All electronics of a small crawler are to be wired on the bench and lowered into its hull as one unit. Design the carrier. Coordinates are x across from the centreline and y rearward from the hull's middle.

- It enters through an opening 194 wide with 6 mm corners, from y = −119 to 118, and rests on the flat steel floor.
- Four M4 studs on that floor, 5.5 mm at the foot: (−48, −66), (48, −66), (−52, 100), (88, 43).
- Controller 130 × 58 at (27, 79), six M3 holes at 60.5 pitch in x and ±24.5 in y. Switch board 44 × 40 at (0, −96), M3 holes at ±18.5 and ±16.5.
- M3 modules, fixing points: (77, −63), (77, 27), (−81, 12), (−81, 66), (±32, −96), (±88, −96).
- Leads hang to 1.5 mm above the floor within 110 × 100 around (0, −6).
- The power modules' heat must reach the floor. 200 a year.

One flat sheet does this, so I laser-cut it from 2 mm 5052 aluminium without any bends. It lies on the hull's floor and passes the modules' heat straight down. It weighs about 170 g; the same sheet in steel would be near 500 g. Aluminium is also soft enough for self-clinching hardware, which leaves the underside flat.

The outline is 192 × 230 mm with 5 mm corners, 1 mm clear of the hull opening at the sides and front, and 6 mm at the rear. A window of 116 × 106 mm keeps the sheet away from the hanging leads, which would otherwise touch its 2 mm thickness. Side strips 38 mm wide remain for the long modules.

Ten 4.2 mm holes take standoffs for the two boards, and eight 3 mm holes take studs for the modules. The four 6 mm holes pass over the feet of the floor studs.

The part in OpenSCAD (millimetres):

```openscad
// Tray.

$fn = 96;

HATCH_X = 97;
HATCH_FRONT = -119;
PAN_Y = -14;
TRAY_T = 2;
TRAY_ENDS = [HATCH_FRONT + 1, 112];
TRAY_STUDS = [[-48, -66], [48, -66], [-52, 100], [88, 43]];
TRAY_OPENING = [116, 106]; // room for the hanging leads
BOARD_AT = [27, 79];
BOARD_L = 130;
BOARD_W = 58;
BOARD_HOLES = [for (a = [-1, 0, 1], b = [-1, 1]) [a * (BOARD_L / 2 - 4.5), b * (BOARD_W / 2 - 4.5)]];
SWITCH_AT = [0, -96];
SWITCH_L = 44;
SWITCH_W = 40;
SWITCH_HOLES = [for (a = [-1, 1], b = [-1, 1]) [a * (SWITCH_L / 2 - 3.5), b * (SWITCH_W / 2 - 3.5)]];
CONVERTER_AT = [77, -18];
CONVERTER = [100, 36, 22];
BUFFER_AT = [-81, 39];
BUFFER = [64, 30, 18];
DRIVER_AT = [60, -96];
DRIVER = [66, 40, 18];
EAR = 5;
STANDOFFS = concat(
    [for (p = BOARD_HOLES) BOARD_AT + p],
    [for (p = SWITCH_HOLES) SWITCH_AT + p]
);
MODULE_STUDS = concat(
    [for (a = [-1, 1]) CONVERTER_AT + [0, a * (CONVERTER[0] / 2 - EAR)]],
    [for (a = [-1, 1]) BUFFER_AT + [0, a * (BUFFER[0] / 2 - EAR)]],
    [for (side = [1, -1], a = [-1, 1]) [side * DRIVER_AT[0] + a * (DRIVER[0] / 2 - EAR), DRIVER_AT[1]]]
);
STANDOFF_D = 4.2;

module rounded_rectangle(size, r) {
    offset(r = r)
        square([size[0] - 2 * r, size[1] - 2 * r], center = true);
}

module holes(spots, d) {
    for (p = spots)
        translate(p)
            circle(d = d);
}

linear_extrude(height = TRAY_T)
    difference() {
        translate([0, (TRAY_ENDS[0] + TRAY_ENDS[1]) / 2])
            rounded_rectangle([2 * (HATCH_X - 1), TRAY_ENDS[1] - TRAY_ENDS[0]], 5);
        translate([0, PAN_Y + 8])
            rounded_rectangle(TRAY_OPENING, 6);
        holes(TRAY_STUDS, 6);
        holes(STANDOFFS, STANDOFF_D);
        holes(MODULE_STUDS, 3);
    }
```
